Design the arm that carries one motor of a six-motor drone; 4,800 a year. Measure x along the arm from the frame's centre.

Two plates clamp it above and below, out to x = 116. Three M3 screws pass through all of it, at x = 83 on the centreline and at x = 105.5, 7.5 to either side; nothing else locates it. Keep clear of x below 75, and of a nut 6.3 mm across at x = 96, 14.4 off the centreline on either side. The arm must slide out lengthwise past that nut.

The motor sits at x = 275: 37 mm across, four M3 screws on a 19 mm circle at 45° to the arm, and a 10 mm retaining screw turning below its base. Its wires run along the arm.

Thrust is 30 N upward, with 2 mm of rise at most. A 150 N knock at x = 304 must leave a factor of two. Crashes are common, and mass matters.

Stiffness decides the thickness. Over the 159 mm from clamp to motor, a 7 mm carbon-epoxy arm about 22 mm wide rises 1.2 mm under 30 N. At 6 mm thick it would rise 1.8 mm, with the clamp's own give still to add.

The arm is routed from sheet. It is 24.5 mm wide near the clamp, where bending peaks, and 17.5 mm at the neck. The knock gives at most 29.8 N m at the outer screws, where 18.2 mm of width is left between holes: 200 MPa, against 600 MPa for the plate.

Inboard, the root tapers to 10 mm at x = 76, which lets it slide past the nut. Its holes are 3.1 mm, since the screws alone locate it.

The motor pad is 30 mm wide, with an 11.5 mm bore for the retaining screw. A nose with a window runs on to x = 307.5, 14 mm past the motor, so it meets a wall before the motor's can does. The edges are chamfered 0.6 mm for the wires.

The model, in build123d:

```python
"""Arm."""

import math
from build123d import *

ARM_T = 7
ARM_EDGE = 0.6  # chamfer round the arms, which carry the motor wires
EDGE = 0.3  # lead-in of holes
SCREW_HOLE = 3.2
CLOSE_HOLE = 3.1  # in the arm's root: its three screws locate it and clock it within 0.5 degrees
WHEELBASE = 550
MOTOR_X = WHEELBASE / 2
ROOT_X, ROOT_W = 76, 10  # the root stays outside x = 75, and tapers to clear the nut on either side
HEEL_X, HEEL_W = 103, 24.5  # where that taper ends
NECK_X, NECK_W = 255, 17.5
SHOULDER_X, PAD_W = 261, 30
NOSE_X = 286
TIP_X, TIP_W = 307.5, 15
ARM_CORNER_R, NOSE_R = 5, 40
WINDOW = [(285.5, 4), (290, 8.5), (304, 4.5)]  # x and half width
WINDOW_R, WINDOW_BLEND_R = 3, 6  # its outer corners, and its round inner end
MOTOR_PCD = 19  # 4 x M3 on a 19 mm circle: the base of a 3115 outrunner
MOTOR_BORE = 11.5  # room for the shaft's retaining screw
CLAMP_OUTER_X, CLAMP_SPREAD, CLAMP_INNER_X = 105.5, 15, 83


def turned(x, y, angle):
    a = math.radians(angle)
    return x * math.cos(a) - y * math.sin(a), x * math.sin(a) + y * math.cos(a)


ROOT_HOLES = [(CLAMP_INNER_X, 0), (CLAMP_OUTER_X, -CLAMP_SPREAD / 2), (CLAMP_OUTER_X, CLAMP_SPREAD / 2)]
MOTOR_HOLES = [(MOTOR_X + x, y) for x, y in (turned(MOTOR_PCD / 2, 0, a) for a in range(45, 360, 90))]


def corners_at(sketch, points):
    """The sketch's corners that lie at these points."""
    return [sketch.vertices().sort_by_distance(point)[0] for point in points]


def face_edges(part):
    """All edges of a plate's two faces."""
    faces = part.faces().sort_by(Axis.Z)
    return faces[0].edges() + faces[-1].edges()


def drill(points, diameter, thickness, edge=EDGE):
    """Through holes in the piece that is being built, chamfered at both mouths."""
    for face in (Plane.XY.offset(thickness), Plane.XY.reverse()):
        with Locations(*[Location(Plane((x, y, face.origin.Z), z_dir=face.z_dir)) for x, y in points]):
            CounterSinkHole(diameter / 2, diameter / 2 + edge, thickness, 90)


side = [(ROOT_X, ROOT_W), (HEEL_X, HEEL_W), (NECK_X, NECK_W), (SHOULDER_X, PAD_W), (NOSE_X, PAD_W), (TIP_X, TIP_W)]
with BuildPart() as arm:
    with BuildSketch() as outline:
        Polygon(*[(x, -w / 2) for x, w in side], *[(x, w / 2) for x, w in reversed(side)], align=None)
        fillet(corners_at(outline, [(x, way * w / 2) for x, w in side if x != NOSE_X for way in (-1, 1)]), ARM_CORNER_R)
        fillet(corners_at(outline, [(NOSE_X, PAD_W / 2), (NOSE_X, -PAD_W / 2)]), NOSE_R)
    extrude(amount=ARM_T)
    with BuildSketch() as window:
        Polygon(*[(x, -y) for x, y in WINDOW], *reversed(WINDOW), align=None)
        fillet(window.vertices().group_by(Axis.X)[-1], WINDOW_R)
        fillet(corners_at(window, [(x, way * y) for x, y in WINDOW[:-1] for way in (-1, 1)]), WINDOW_BLEND_R)
    extrude(amount=ARM_T, mode=Mode.SUBTRACT)
    chamfer(face_edges(arm), ARM_EDGE)
    drill([(MOTOR_X, 0)], MOTOR_BORE, ARM_T)
    drill(MOTOR_HOLES, SCREW_HOLE, ARM_T)
    drill(ROOT_HOLES, CLOSE_HOLE, ARM_T)

result = arm.part
```
